Thirty a year are needed of the part that carries a drone's cargo hook and spreads its pull to six arm roots. From the hub's middle, the roots stand 60° apart. Each has a pocket 40 mm wide and 25.8 mm high, with 6.5 mm corners, whose floor lies 392 mm out and has a 9 mm hole on its centre. The hook's 16 mm shank comes up through the middle, and a 4 mm pin 24.5 mm from its axis, midway between two roots' lines, must stop it turning. A 44 mm load cell sits on top round the shank. Four M4 posts for a tray stand 75 mm out, over the two roots' lines beside the pin and the two opposite. Terminal screws with 18 mm washers lie 26 mm beside each line and are tightened from above. The pull is 4.7 kN at 1.6 g.

Each root takes a sixth of the pull, 0.78 kN, so a flat six-armed star is enough. It is milled from 25 mm 7075 plate.

The arms are 24 mm wide. That leaves 5 mm to the terminal washers, and their square edges stay clear of the pockets' rounded corners. The worst section is at the tray's M4 holes: 0.78 kN × 310 mm bends it to about 110 MPa, well below yield.

A 90 mm hub gives the load cell a full seat, and 20 mm fillets lead the arms into it. Each arm's end is tapped M8, so a screw through the root draws it against the pocket's floor.

The 6.6 mm holes 330 mm out hold the blank down while its outline is cut. They lie near the supports, where bending is low.

The model, in CadQuery:

```python
"""Load spider."""

import math
import cadquery as cq

ARMS = 6
ARM_STEP = 60
PITCH = {3: 0.5, 4: 0.7, 5: 0.8, 6: 1, 8: 1.25, 10: 1.5, 12: 1.75, 16: 2}
CLEAR = {3: 3.4, 4: 4.5, 5: 5.5, 6: 6.6, 8: 9, 16: 16.5}
THREAD_DEPTH = {4: 10, 6: 14, 8: 15}  # of blind holes
SPIDER_T, SPIDER_W, SPIDER_HUB, SPIDER_FILLET, SPIDER_R = 25, 24, 90, 20, 392
SPIDER_HOLD_DOWN_R = 330
KEY_D = 4
KEY_Y = 24.5
TRAY_POST_R = 75
TRAY_POSTS = (60, 120, 240, 300)


def polar(r, angle):
    return r * math.cos(math.radians(angle)), r * math.sin(math.radians(angle))


def core_drill(d):
    return round(d - PITCH[d] + 0.01, 1)


def blind_threads(part, plane, points, d):
    mouths = cq.Workplane(plane)
    part = part.copyWorkplane(mouths).pushPoints(points).hole(d, THREAD_DEPTH[d])
    return (
        part.copyWorkplane(mouths)
        .pushPoints(points)
        .hole(core_drill(d), THREAD_DEPTH[d] + 3 * PITCH[d])
    )


SPIDER_HOLD_DOWNS = [polar(SPIDER_HOLD_DOWN_R, ARM_STEP * k) for k in range(ARMS)]
TRAY_SCREWS = [polar(TRAY_POST_R, a) for a in TRAY_POSTS]

star = (
    cq.Sketch()
    .circle(SPIDER_HUB / 2)
    .parray(SPIDER_R / 2, 0, 360, ARMS)
    .rect(SPIDER_R, SPIDER_W)
    .reset()
    .clean()
    .vertices(
        cq.selectors.BoxSelector(
            (-SPIDER_HUB, -SPIDER_HUB, -1), (SPIDER_HUB, SPIDER_HUB, 1)
        )
    )
    .fillet(SPIDER_FILLET)
    .reset()
)

top = cq.Plane(origin=(0, 0, SPIDER_T / 2), xDir=(1, 0, 0), normal=(0, 0, 1))

spider = cq.Workplane("XY").placeSketch(star).extrude(SPIDER_T / 2, both=True)
spider = spider.copyWorkplane(cq.Workplane(top)).hole(CLEAR[16])
# screws hold it here while it is routed
spider = (
    spider.copyWorkplane(cq.Workplane(top))
    .pushPoints(SPIDER_HOLD_DOWNS)
    .hole(CLEAR[6])
)
spider = blind_threads(spider, top, TRAY_SCREWS, 4)
for k in range(ARMS):
    arm_end = cq.Plane(
        origin=(*polar(SPIDER_R, ARM_STEP * k), 0),
        xDir=(0, 0, 1),
        normal=(*polar(1, ARM_STEP * k), 0),
    )
    spider = blind_threads(spider, arm_end, [(0, 0)], 8)
spider = (
    spider.copyWorkplane(cq.Workplane(top))
    .pushPoints([(0, KEY_Y)])
    .hole(KEY_D)
)

result = spider
```
